We need a finger grip for the front end of a steel rail, by which a person draws a 43 kg breaker out of its cradle. Measure x outward from the rail's inner face, y back from its front edge, z up from its lower edge.

- The rail is 4 thick and has two plain 3.2 holes across it, at y = 10, z = 27.5 and 67.5. Their inner side can be reached.
- The cradle's side plate fills x = 12.5 to 15.5. Its front edge is at y = −4, with a notch back to y = 10 from z = 8 to 86.5. The rail slides through here, so nothing may touch the plate.
- Fingers hook behind the grip, outside the rail.
- Worst pull: 130 N with one hand, if the slides are dry.

Indoors, up to 40 °C, near live parts. 20,000 a year.

The pull lands outside the rail while the fixing is on its side, so the piece is an angle: a front plate 24 × 75.5 × 4 with two lugs along the rail. I mould it in flame-retardant PA6 with 30 % glass, which is stiff and insulating.

The plate covers the rail's edge and overhangs it by 19.5 mm for the fingers. In height it leaves 1.5 mm to each end of the notch. The lugs stop at x = 12, half a millimetre short of the side plate.

Each lug has a 2.3 hole for a 2.9 tapping screw from inside the rail. Between plate and screw it narrows to a neck 2.6 × 8. With 130 N acting 9.8 mm outside the necks' middle, bending gives 130 × 9.8/55 = 23 MPa and tension 3 more, which this material bears.

Six shallow grooves mark the front. The overhang's back slopes by 0.25 mm, so that the mould's slides for the lugs don't drag on it.

CAD program (CadQuery, mm):

```python
"""Rail grip right.

The axes run as in the brief, but its zero (the rail's inner face, front edge and lower edge) lies here at x = 155.5, y = -18, z = 89.5.
"""

import cadquery as cq

DRAFT = 0.6
SLIDE_RELIEF = 0.25  # a face falls away so much where a mould's slide runs along it
SIDE_IN = 168
SIDE_FRONT = -22
RAIL_IN, RAIL_T = 155.5, 4
RAIL_FRONT = -18
RAIL_GRIP_Z, RAIL_GRIP_SCREWS = (99, 174.5), [(-8, 117), (-8, 157)]

seat, (z0, z1) = RAIL_IN + RAIL_T, RAIL_GRIP_Z

part = (
    cq.Workplane("XZ", origin=((155 + 179) / 2, RAIL_FRONT, (z0 + z1) / 2))
    .sketch()
    .rect(179 - 155, z1 - z0)
    .vertices()
    .fillet(1)
    .finalize()
    .extrude(RAIL_FRONT - SIDE_FRONT, taper=DRAFT)
)

relief = (
    cq.Workplane("XY", origin=(0, 0, z0))
    .polyline([(seat, RAIL_FRONT), (180, RAIL_FRONT - SLIDE_RELIEF), (180, RAIL_FRONT)])
    .close()
    .extrude(z1 - z0)
)
part = part.cut(relief)

for y, z in RAIL_GRIP_SCREWS:
    half = [(RAIL_FRONT - 1, 7), (RAIL_FRONT + 0.1, 1.3), (y - 4, 1.3), (y - 2, 3.2), (y + 3.2, 3.2)]
    corners = [(u, z - v) for u, v in half] + [(u, z + v) for u, v in half[::-1]]
    profile = (
        cq.Sketch()
        .polygon(corners + corners[:1])
        .vertices(">>X[2] or >>X[3]")
        .fillet(2)
        .reset()
        .vertices(">X")
        .fillet(3)
        .reset()
        .vertices(">>X[1]")
        .fillet(0.8)
        .reset()
    )
    post = (
        cq.Workplane("YZ", origin=(seat, 0, 0))
        .placeSketch(profile)
        .extrude(SIDE_IN - 0.5 - seat, taper=DRAFT)
    )
    part = part.union(post)

screw_holes = (
    cq.Workplane("YZ", origin=(seat, 0, 0))
    .pushPoints(RAIL_GRIP_SCREWS)
    .circle(2.3 / 2)
    .extrude(SIDE_IN - seat)
)
grooves = (
    cq.Workplane("YZ", origin=(154, 0, 0))
    .pushPoints([(SIDE_FRONT - 0.2, 149.5 + 3 * k) for k in range(6)])
    .circle(1.4 / 2)
    .extrude(180 - 154)
)

result = part.cut(screw_holes).cut(grooves)
```
